A magnet carriage outside a vacuum tube drags a shaft inside it. I need the piece at the shaft's rear end that holds the two steel rings the magnets pull. One per machine, 12 machines a year.

Distances run rearward from the shaft's end face. The 304L shaft is 19.05 square, with a 14.5 H7 bore 13 deep, and the joint is welded. All rings have 12 mm bores. The first steel ring, 31 across, spans 15 to 30; a spacer follows to 38, the second ring to 53, then a distance tube to 109. There a roller support begins, with a 12 mm pilot bore 8 deep. A vented M6 screw from behind clamps the lot and enters by 8.5.

The tube's bore is 32.2. The magnets pull along the shaft with up to 130 N. The hollow shaft must be rinsed and pumped through this end as well.

This is a stepped rod, turned in one piece from 304L. It welds to the shaft and is essentially non-magnetic, so the steel rings alone set where the carriage holds.

A 14.48 spigot, 12 long, centres it in the shaft. A collar 19 across and 15 long covers the joint and forms the shoulder for the first ring. From there an 11.95 rod carries the stack with 0.05 play.

The rod ends at 116, while the support's pilot bore reaches 117. That 1 mm gap matters: the M6 screw draws the support onto the rings and squeezes the whole stack against the collar, where otherwise it could bottom on the rod and leave the rings loose. Clamped like this, the rings pass 130 N without any play along the shaft.

An 8 mm bore from the spigot's end meets a 5 mm cross hole in the middle of the collar, which opens the shaft for rinsing and pumping.

The part in CadQuery (millimetres):

```python
"""Backbone."""

import math
import cadquery as cq

PITCH = {2: 0.4, 3: 0.5, 4: 0.7, 5: 0.8, 6: 1, 8: 1.25}
CORE = {2: 1.6, 3: 2.5, 4: 3.3, 5: 4.2, 6: 5, 8: 6.8}
THREAD_PAST, CORE_PAST = 1.5, 3.5  # pitches that a blind thread and its core hole run past the screw
EDGE = 0.5
PILOT_PLAY = 0.02
DRILL_POINT = 140
ARM_END = 1832
HOME_OVERRUN = 4
CAP_T = 7
CAP_SPIGOT = 2
SHAFT = 19.05  # across the flats
SHAFT_Y = 564
SHAFT_L = 1110
PLUG_SEAT_D = 14.5
SPIGOT_D = PLUG_SEAT_D - PILOT_PLAY
SPIGOT_L = 12
FLUSH_BORE, FLUSH_HOLE = 8, 5  # the hollow shaft is rinsed and pumped through them
SUPPORT_L = 25
SUPPORT_PILOT = 8
BUMPER_L = 11
SUPPORT_Y = ARM_END - CAP_T - CAP_SPIGOT - HOME_OVERRUN - BUMPER_L - SUPPORT_L
CARRIAGE_L = 80
CARRIAGE_Y = 1668
MAGNET_L = 15
POLE_L = 8
STACK_L = 2 * MAGNET_L + POLE_L
END_WALL = (CARRIAGE_L - STACK_L) / 2
STACK_Y = CARRIAGE_Y + END_WALL
BACKBONE_D, BACKBONE_PLAY, BACKBONE_COLLAR = 12, 0.05, 19
BACKBONE_END_GAP, SUPPORT_SCREW_GRIP = 1, 8.5
BACKBONE_COLLAR_L = STACK_Y - SHAFT_Y - SHAFT_L
BACKBONE_L = SUPPORT_Y + SUPPORT_PILOT - BACKBONE_END_GAP - SHAFT_Y - SHAFT_L
BACKBONE_FLUSH = (0, BACKBONE_COLLAR / 2, BACKBONE_COLLAR_L / 2)


def tap(top, size, grip):
    """A blind tapped hole for a screw that enters by grip; the core hole runs on past the thread."""
    thread = top.circle(size / 2).extrude(-(grip + THREAD_PAST * PITCH[size]), combine=False)
    core = top.circle(CORE[size] / 2).extrude(-(grip + CORE_PAST * PITCH[size]), combine=False)
    return thread.union(core)


def flush_way(mouth, end):
    """A bore from the spigot's end, and the cross hole that opens it."""
    radius = FLUSH_BORE / 2
    tip = mouth[2] + radius / math.tan(math.radians(DRILL_POINT / 2))
    bore = (
        cq.Workplane("XZ")
        .polyline([(0, end), (radius, end), (radius, mouth[2]), (0, tip)])
        .close()
        .revolve(360, (0, 0), (0, 1))
    )
    hole = cq.Workplane("XZ", origin=mouth).circle(FLUSH_HOLE / 2).extrude(SHAFT)
    return bore.union(hole)


backbone = (
    cq.Workplane("XY")
    .circle(SPIGOT_D / 2)
    .extrude(-SPIGOT_L)
    .union(cq.Workplane("XY").circle(BACKBONE_COLLAR / 2).extrude(BACKBONE_COLLAR_L))
    .union(cq.Workplane("XY").circle((BACKBONE_D - BACKBONE_PLAY) / 2).extrude(BACKBONE_L))
    .faces("<Z or >Z")
    .edges()
    .chamfer(EDGE)
    .cut(tap(cq.Workplane("XY", origin=(0, 0, BACKBONE_L)), 6, SUPPORT_SCREW_GRIP))
    .cut(flush_way(BACKBONE_FLUSH, -SPIGOT_L))
)

result = backbone
```
